Four small supports hold each removable guard round a truck's corner scanner. One design should serve all positions, left and right, upper and lower.

- The support stands on a flat, upright steel bumper face, which is the datum.
- The guard's side is 3 mm thick and square to the bumper. Its inner face is 56 mm from the scanner's centre plane.
- The guard is fixed from outside by an M5 × 8 screw, whose axis is 15.5 mm ahead of the bumper.
- The scanner's case reaches 45 mm from the same centre plane.
- The guard weighs under 2 kg, but it takes knocks from passing loads.
- Fitters remove it to clean the scanner and can't reach behind it with a spanner.
- Volume: 1,200 a year, eight to a truck, on two guards.

With no access from behind, the thread has to be in the support itself. A flat tab of 6 mm S235 does that: the M5 × 8 screw passes 3 mm of guard and bites 5 mm, a full diameter, without coming out at the back.

The tab is 25.5 mm long and 26 mm high, and is welded to the bumper by its end. The screw sits 15.5 mm from that weld and 10 mm from the free end, so there is metal all round the thread. Its inner face lies 50 mm from the centre plane, 5 mm clear of the scanner's case.

The hole is at mid-height and the tab is flat, so it has no hand. At 1,200 a year, one laser-cut and tapped blank for all eight places is worth having.

The part in CadQuery (millimetres):

```python
"""Guard lug.

x runs out from the bumper and is 0 at the scanner's axis, so the bumper's face is at x = -73.5.
y and z are 0 at the middle of the tab's thickness and height.
"""

from math import sqrt
import cadquery as cq

HALF = 450  # half the truck's width
SKIN = 8
INNER = HALF - SKIN
NOTCH_X = 597
CORNER_X, CORNER_Y = 690, HALF + 3  # the scanner's axis on the truck, far enough out that its 270 degree view is free
CORNER_BACK = (CORNER_X + CORNER_Y - NOTCH_X - INNER) / sqrt(2)  # from the scanner's axis to the bumper's face
GUARD_SCREW_X = -58
LUG_W = 26
TAB_T = 6

lug = (
    cq.Workplane("XZ")
    .moveTo(-CORNER_BACK, 0)
    .rect(GUARD_SCREW_X + 10 + CORNER_BACK, LUG_W, centered=(False, True))
    .moveTo(GUARD_SCREW_X, 0)
    .circle(5 / 2)
    .extrude(TAB_T / 2, both=True)
)

result = lug
```
